Sixty thousand small outer-rotor motors a year each need a fixed base that holds the stator and two 3 x 8 x 4 mm ball bearings. Measured up from the mounting face, the bearings fill 0 to 4 mm and 19 to 23 mm, the stator with its 10 mm bore stands from 8 to 20 mm, its winding hangs down to 5.6 mm, and the 28 mm rotor bell begins at 6 mm; a flat lead 4.6 mm wide leaves at 180°, centred 3 mm up. Four M3 screws come from below and reach 4 mm in, at 9.5 mm radius at 45° and 225° and at 8 mm radius at 135° and 315°; the rotor pulls upward with 7.8 N through the lower bearing and twists with up to 0.15 N m.

Bearings and stator must share one axis, so the base is a turned piece in aluminium 6061-T6, with threads and notch added on the mill.

- **Flange:** 28 mm across, to match the bell, and 4.5 mm thick. That takes the 4 mm of screw and still leaves 1.1 mm under the winding and 1.5 mm under the bell.
- **Tube:** 10 mm outside, up to 23 mm. A 12 mm shoulder at 8 mm sets the stator's height.
- **Bearing seats:** 7.99 mm, a light press on the 8 mm outer rings. The bore between them narrows to 6.8 mm, which gives each bearing a shoulder 0.6 mm wide. The lower one takes the rotor's upward pull.
- **Lead notch:** 7 mm wide, cut in to 7 mm radius, so the lead leaves without rising into the bell.

Three 4 mm holes also pierce the flange.

The model, in build123d:

```python
"""Motor base."""

import math
from build123d import *

MOTOR_HOLES = [(9.5, 45), (8, 135), (9.5, 225), (8, 315)]  # radius, angle: the 16 x 19 M3 motor cross
MOTOR_D, FLANGE_T, TUBE_D, TUBE_TOP, TUBE_BORE, SHOULDER_D = 28, 4.5, 10, 23, 6.8, 12
BEARING_W = 4
BEARING_SEAT = 7.99
STATOR_Z = 8
VENT_D, BASE_VENT_R, BASE_VENT_ANGLES = 4, 10, (270, 0, 90)
NOTCH_W = 7
NOTCH_R = 10.5


def polar(radius, angle):
    return radius * math.cos(math.radians(angle)), radius * math.sin(math.radians(angle))


def outline(points, plane=Plane.XY, radius=0):
    """A polygon. A third number on a point is the radius of that corner."""
    clockwise = sum(a[0] * b[1] - b[0] * a[1] for a, b in zip(points, [*points[1:], points[0]])) < 0
    with BuildSketch(plane) as sketch:
        Polygon(*[p[:2] for p in (points[::-1] if clockwise else points)], align=None)
        for x, y, r in ((*p, radius)[:3] for p in points):
            if r:
                fillet(sketch.vertices().sort_by_distance((x, y, 0))[0], r)
    return sketch.sketch


def half_section(points):
    """(radius, z) points, to revolve about Z."""
    return outline(points, Plane.XZ)


seat, r, lead = BEARING_SEAT / 2, MOTOR_D / 2, 0.3
with BuildPart() as part:
    revolve(half_section([(seat + lead, 0), (r - 1.5, 0), (r, 1.5), (r, FLANGE_T), (SHOULDER_D / 2, FLANGE_T), (SHOULDER_D / 2, STATOR_Z),
                          (TUBE_D / 2, STATOR_Z), (TUBE_D / 2, TUBE_TOP - lead), (TUBE_D / 2 - lead, TUBE_TOP), (seat + lead, TUBE_TOP),
                          (seat, TUBE_TOP - lead), (seat, TUBE_TOP - BEARING_W), (TUBE_BORE / 2, TUBE_TOP - BEARING_W),
                          (TUBE_BORE / 2, BEARING_W), (seat, BEARING_W), (seat, lead)]))
    with BuildSketch():
        with Locations(*[polar(*hole) for hole in MOTOR_HOLES]):
            Circle(1.5)
        with Locations(*[polar(BASE_VENT_R, angle) for angle in BASE_VENT_ANGLES]):
            Circle(VENT_D / 2)
        SlotCenterPoint((-r, 0), (-NOTCH_R, 0), NOTCH_W)
    extrude(amount=FLANGE_T, mode=Mode.SUBTRACT)

result = part.part
```
